Two horizontal rails carry the lifting seat of a therapy frame. At each side, one of these parts connects both rail ends to the front of an upright. A frame has two, so 600 are needed a year.

Heights are from the lower rail's centre; sideways sizes are from the upright's middle line.
- Rails: tube ends 40 high and 30 wide, centred on that line at heights 0 and 125. They end on the front of the part.
- Upright: a face 50 mm wide, with sleeved M8 holes 10 mm to one side at −22, 38 and 158.
- The lowest hole lies partly behind the lower rail's end, so only its rear is accessible.
- The seat pulls the lower end away from the upright with about 387 Nm a side, and down with 600 N.
- The same part should serve left and right.

The moment presses the part's top against the upright and pulls its bottom off. The lowest fastener therefore matters most. Measured from the top edge, the three M8 positions have levers of 195, 135 and 15 mm, so the lowest takes 1.3 kN. Without it, the middle one would take 2.8 kN.

No screw head fits there in front, because the rail's end covers it. That hole is tapped M8, and its screw comes from behind through the upright. The rail's end covers the top 2 mm of the hole, so it is tapped before the rail is welded on, and the weld stops short of it on both sides; a bead across it would run into the thread. The other two are plain 9 mm holes.

A flat plate of 10 mm S355 gives the thread enough length and the rails a firm base to weld on. It is 46 mm wide, which leaves 2 mm of the upright's face on each side, and 205 mm high, to take in both rails and all three fasteners. The laser cuts outline and holes in one go. Everything passes straight through, so the plate turned round fits the other side.

CAD program (build123d, mm):

```python
"""Rail plate. The origin is the middle of its lower edge, halfway through its thickness, and 32 below the lower rail's centre. Heights in the constants are from the floor, where that centre is at 567."""

from build123d import *

CLEAR = {3: 3.4, 4: 4.5, 5: 5.5, 6: 6.6, 8: 9, 10: 11}  # ISO 273, medium
FRAME_X = 365
HOLE_X, HOLE_PITCH, HOLE_LOW, HOLE_COUNT = 355, 60, 485, 7
COLUMN_HOLES = [HOLE_LOW + k * HOLE_PITCH for k in range(HOLE_COUNT)]
RAIL_PLATE_T, RAIL_PLATE_W, RAIL_PLATE_Z = 10, 46, (535, 740)
RAIL_BOLTS = (COLUMN_HOLES[2], COLUMN_HOLES[4])  # rails and seat lift may be bolted one or two holes higher
RAIL_SCREW_Z = COLUMN_HOLES[1]  # from behind, under the lower rail's end
PLATE_R = 5

low, high = RAIL_PLATE_Z
with BuildPart() as plate:
    with BuildSketch(Plane.XZ):
        RectangleRounded(RAIL_PLATE_W, high - low, PLATE_R, align=(Align.CENTER, Align.MIN))
        with Locations(*[(HOLE_X - FRAME_X, z - low) for z in RAIL_BOLTS]):
            Circle(CLEAR[8] / 2, mode=Mode.SUBTRACT)
        with Locations((HOLE_X - FRAME_X, RAIL_SCREW_Z - low)):
            Circle(8 / 2, mode=Mode.SUBTRACT)
    extrude(amount=RAIL_PLATE_T / 2, both=True)

result = plate.part
```
